Under each corner shelf of a small rover's tray hangs an M6 flange nut for the lid screw. The pad goes between the shelf and the nut's flange, and spreads the pull when somebody lifts the rover by its lid.

- Pull: up to 16 N on one nut, plus the screw's tightening.
- Shelf above: rigid PVC, 2 mm thick, with a hexagonal opening 10.25 across flats on the same axis.
- Nut: hexagon 10 across flats, standing 4 mm above the flange. Flange 14.2 in diameter, its upper face sloping away from the hexagon. The hexagon's top must end level with the shelf's top.
- Nearest wall: 10 mm from the axis.
- Quantity: 400 a year, four in each rover.

The thickness follows from the nut. Its hexagon stands 4 mm above the flange and the shelf takes 2, so the pad is 2 mm thick. I rout it from 2 mm rigid PVC, which solvent cement joins to the shelf.

The outside is a 16 mm disc. It covers the 14.2 flange all round and stays 2 mm clear of the wall. A disc also needs no particular direction outside; only the hexagon has to line up with the shelf's.

The opening repeats the shelf's, 10.25 across flats with 1 mm corner radii for a 2 mm cutter. The nut is then held against turning over 4 mm of its height, twice what the shelf gives alone. At the hexagon's corners 2.2 mm of wall remains.

The flange overlaps the pad by about 67 mm². Its face slopes, so glue has to fill the wedge between them; spread over that area, 16 N presses with 0.24 MPa. The screw's tightening presses far harder: 0.5 N m on an M6 thread pulls with about 0.5 / (0.2 × 0.006) = 417 N. If the pad takes all of it, the two together make 433 / 67 = 6.5 MPa. Rigid PVC yields near 50 MPa, so the pad bears that; tighten the lid screw to 0.5 N m at most.

The model, in CadQuery:

```python
"""Nut pad. Lies under a shelf: the lid's screw draws the nut's flange against it."""

import math

import cadquery as cq

SHEET = 2
NUT_POCKET, NUT_POCKET_R = 10.25, 1  # across flats, for the hexagon of a DIN 6923 M6 flange nut and its glue
NUT_PAD_D = 16  # doubles the shelf above the nut's flange


def nut_pocket():
    return (
        cq.Workplane("XY", origin=(0, 0, -SHEET))
        .polygon(6, NUT_POCKET / math.cos(math.radians(30)))
        .extrude(2 * SHEET)
        .edges("|Z")
        .fillet(NUT_POCKET_R)
    )


pad = cq.Workplane("XY").cylinder(SHEET, NUT_PAD_D / 2).cut(nut_pocket())

result = pad
```
